In a toy knight robot, an upright waist shaft turns anticlockwise, seen from above, at 50 rpm to drive the legs. It must lock against turning back, so that the chest can spin round it. This part does that: it slides along the shaft's acetal stem, 6.6 mm across with two flats 5.2 mm apart, and works on eight fixed acetal saw teeth at the bottom of a cup 14.5 mm wide. Those teeth are 0.8 mm high between radii of 3.8 and 5.6 mm, rise anticlockwise and end upright. A spring, 7.0 mm inside and 8.2 mm outside, presses it down with 4.7 N, and 5.8 N when it is lifted 0.8 mm. Locked, it carries up to 120 mN m; while clicking it should drag at about 14 mN m. It gets no upkeep. We need 60,000 a year.

The part clicks through every second of walking against acetal, and slides on acetal flats too. Acetal on acetal wears and sticks, so I mould it in PA6.

It is a disc 2 mm thick and 12.4 mm across, which leaves 1 mm all round in the cup. The hole follows the stem with 0.15 mm of play, so the disc turns with the shaft but can still lift. The spring sits on its plain back.

Eight saw teeth match the fixed ones. Locked at 120 mN m, they share 0.12 / 0.0047 = 26 N, about 3 N each on an upright flank of 1.8 by 0.8 mm. All eight bear at once, so small teeth are enough.

The slopes rise at about 12.5 degrees. With a friction coefficient near 0.25, the teeth alone would drag at 5.8 N × 4.7 mm × tan 26.5° = 14 mN m. But the disc also rubs on the stem as it lifts. Two corners of the flats drive it, 2 mm off the axis, with 19 / (2 × 2) = 4.8 N each, and that adds 2 × 4.8 × 0.25 = 2.4 N to the spring's force. So the drag peaks at 8.2 N × 4.7 mm × tan 26.5° = 19 mN m, 5 more than asked. Before the part is made, the spring must be eased to 3.1 N, and 4.2 N when lifted, which brings the peak down to 14 mN m. That depends on the friction, so it has to be tested.

The model, in CadQuery:

```python
"""Waist ratchet. It lets the waist shaft turn forward only.

Drawn upside down: its plain back lies at z = 0, and its teeth point up.
"""

import math
import cadquery as cq

RUN = 0.15
SAW_TEETH, SAW_RADII, SAW_H, WAIST_DISC_T = 8, (3.8, 5.6), 0.8, 2
HUB_STEM = 6.6
HUB_FLATS = 5.2


def tan(degrees):
    return math.tan(math.radians(degrees))


def saw_teeth(face):
    """Face teeth that rise anticlockwise and end in an upright flank."""
    ends = [
        cq.Wire.makePolygon(
            [(r, -w, face - 0.1), (r, w, face - 0.1), (r, w, face + SAW_H), (r, -w, face)], close=True
        )
        for r in SAW_RADII for w in [r * tan(180 / SAW_TEETH - 1.5)]
    ]
    tooth = cq.Workplane(obj=cq.Solid.makeLoft(ends, True))
    return [tooth.rotate((0, 0, 0), (0, 0, 1), 360 * k / SAW_TEETH) for k in range(SAW_TEETH)]


def flatted_disc(radius, thickness):
    """A disc that slides on a stem with two flats."""
    flats = cq.Workplane("XY").rect(2 * HUB_STEM, HUB_FLATS + RUN).extrude(thickness)
    stem = cq.Workplane("XY").circle((HUB_STEM + RUN) / 2).extrude(thickness).intersect(flats)
    return cq.Workplane("XY").circle(radius).extrude(thickness).cut(stem)


disc = flatted_disc(SAW_RADII[1] + 0.6, WAIST_DISC_T)
for tooth in saw_teeth(WAIST_DISC_T):
    disc = disc.union(tooth)

result = disc
```
